A child's robot car needs a face that its distance sensor looks through. Datum: the middle of the face's front lower edge, on top of the deck. The face leans 10° forward; heights run along it.

- Sensor: two barrels of 16 mm diameter, 12.3 long, 26 apart and 24 up. Its board, 1.6 thick, lies behind, with a 2.4 mm hole on the centreline at 27.5 and a 2.3 x 4 screw.
- Deck: 2.5 mm thick, with a 10.2 mm wide slot from 0.1 in front of the datum to 3.0 behind. Two 2.3 x 7 screws come up from below, 8 mm either side of centre.
- Two braces behind, 6.5 mm either side of centre, touch the back up to 15 mm and the sensor's board above that, up to 28. They take the wall impacts.
- Room: 80 mm wide, 60 high.
- It should look like a character.
- 20,000 a year, used indoors.

The braces take the impacts, so this piece only has to place the sensor and look like a face. Flat 2.5 mm basswood plywood does both, and a laser cuts the outline and every hole in one pass.

The barrels become the eyes. Their holes are 16.5 mm, 0.25 mm clear all round, which leaves 9.5 mm of wood between them for the sensor's screw. That screw passes a 1.6 mm board and goes 2.4 mm into a 1.8 mm pilot, so it stops just short of the front.

A 10 mm tab drops into the deck and places the foot. The deck screws enter the plate's edge, where a drilled hole would need a second set-up. Open slots, 1.8 mm wide and 5 deep, are cut with the outline instead, and 4.5 mm of screw bites in them. The foot is 24 mm wide, which leaves about 3 mm of wood outside each slot. Above it the plate widens to 52 mm as a mask, 51 mm high.

The model, in FreeCAD:

```python
"""Face plate, drawn flat: x across, y up along the lean, z forward.

Its back lies on z = 0, so the brief's datum is at (0, 0, 2.5).
"""

import FreeCAD as App
import Part
from FreeCAD import Vector

PLY = 2.5
TAB_LEAD = 0.3  # lead-in on the corners of every tab
PILOT = 1.8  # holes and edge slots that a screw cuts its thread in
SCREW_SLOT = 5  # depth of an edge slot, up from the shoulder
FACE_HALF = [(12, 0), (16, 4), (16, 9), (20, 9), (26, 17), (26, 32), (9, 51)]
FACE_R = 1.5
FACE_TAB = 10
FACE_SCREW_X = 8
EYE_PITCH, EYE_Z, EYE_HOLE = 26, 24, 16.5
SENSOR_SCREW_Z = 27.5


def both_sides(half):
    return half + [(-x, y) for x, y in reversed(half)]


def cut_out(points):
    """A piece of ply with the given corners."""
    outline = Part.makePolygon([Vector(x, y, 0) for x, y in points + points[:1]])
    return Part.Face(outline).extrude(Vector(0, 0, PLY))


def tab(width, length=PLY):
    """A tab that stands on the x axis, with its lead-ins."""
    return cut_out(both_sides([
        (width / 2, 0),
        (width / 2, length - TAB_LEAD),
        (width / 2 - TAB_LEAD, length),
    ]))


plate = cut_out(both_sides(FACE_HALF))
corners = [e for e in plate.Edges if e.BoundBox.ZLength > PLY / 2]
plate = plate.makeFillet(FACE_R, corners)
plate = plate.fuse(tab(FACE_TAB).rotated(Vector(0, 0, 0), Vector(0, 0, 1), 180))
plate = plate.removeSplitter()

cuts = []
for x in (-FACE_SCREW_X, FACE_SCREW_X):
    corner = Vector(x - PILOT / 2, -SCREW_SLOT, 0)
    cuts.append(Part.makeBox(PILOT, 2 * SCREW_SLOT, PLY, corner))
for x in (-EYE_PITCH / 2, EYE_PITCH / 2):
    cuts.append(Part.makeCylinder(EYE_HOLE / 2, PLY, Vector(x, EYE_Z, 0)))
cuts.append(Part.makeCylinder(PILOT / 2, PLY, Vector(0, SENSOR_SCREW_Z, 0)))

result = plate.cut(cuts)
Part.show(result)
```
